- One cantilevered support, in the left wall of a rice machine, for a lift-out container. Gears beside it push the container down while the stirrers run.
- Datum: centre of a 5.5 mm hole on the wall's inner face. The wall and a plate behind it are 6.7 mm thick together.
- The container's foot bears 4.76 mm above the datum, from 38 mm outward from the wall. Its side wall begins at 56 mm, and the part must stop short of that.
- Load: 250 N downward, possibly at the free end, always in the same direction.
- The bay side is wet with starch. The outer side is reached only during assembly.
- Yearly need: 1,000.

A foot 4.76 mm above the hole's centre suits 3/8 inch bar, 9.525 mm across, used as drawn. It is 303 stainless, sawn, faced and tapped.

Length is 54 mm: 16 mm of support under the foot and 2 mm of clearance to the container's wall.

The joint at the wall decides the thread. 250 N at 54 mm is 13.5 N m, which tries to lift the end face about its lower edge, 4.36 mm from the axis. Keeping it from tipping takes 3.1 kN. An M5 screw at 300 MPa gives 4.3 kN; an M4 would give only 2.6 kN. The M5 doesn't hold the whole face shut, which would take 8.9 kN: from about 120 N at the free end the upper edge opens slightly and the screw flexes, so it must be set with thread locker. That keeps it from working loose, not from fatigue: whether the screw lasts with 250 N put on and taken off at the free end, as often as the stirrers start in the machine's life, is still to be tested. The thread is 12 mm deep.

Bending at the tapped end is 13,500 / 78 = 173 MPa, which bright 303 bar bears.

Two flats, 8 mm across and 16.5 to 24 mm from the wall, take a spanner while the screw is tightened from outside.

The part in CadQuery (millimetres):

```python
"""Base peg. Carries the hopper base (the container) on the side where the stirrers' gears press it down. They turn one way only.
Drawn standing on its wall end: the origin is the hole's centre on the wall's inner face, z runs out from the wall, and x is up in the machine."""

import cadquery as cq

PITCH = {5: 0.8}
THICK_ROD_D = 9.525
BASE_PEG_L = 54


def tapped_end(size, depth):
    """A blind thread in the end of a turned piece, with its tap drill three pitches deeper."""
    core, drilled = (size - PITCH[size]) / 2, depth + 3 * PITCH[size]
    profile = [(0, -1), (size / 2, -1), (size / 2, depth), (core, depth), (core, drilled), (0, drilled + 0.6 * core)]
    return cq.Workplane("XZ").polyline(profile).close().revolve(360, (0, 0), (0, 1))


SPANNER_FLATS = (8, 16.5, 24)  # across, from, to
ROD_THREADS = {5: 12}

diameter, length, thread = THICK_ROD_D, BASE_PEG_L, 5
across, low, high = SPANNER_FLATS

bar = cq.Workplane("XY").circle(diameter / 2).extrude(length).faces("<Z or >Z").chamfer(0.4)
bar = bar.cut(tapped_end(thread, ROD_THREADS[thread]))

flats = (
    cq.Workplane("XY")
    .workplane(offset=low)
    .pushPoints([(side * (across + diameter) / 2, 0) for side in (-1, 1)])
    .rect(diameter, 2 * diameter)
    .extrude(high - low)
)

result = bar.cut(flats)
```
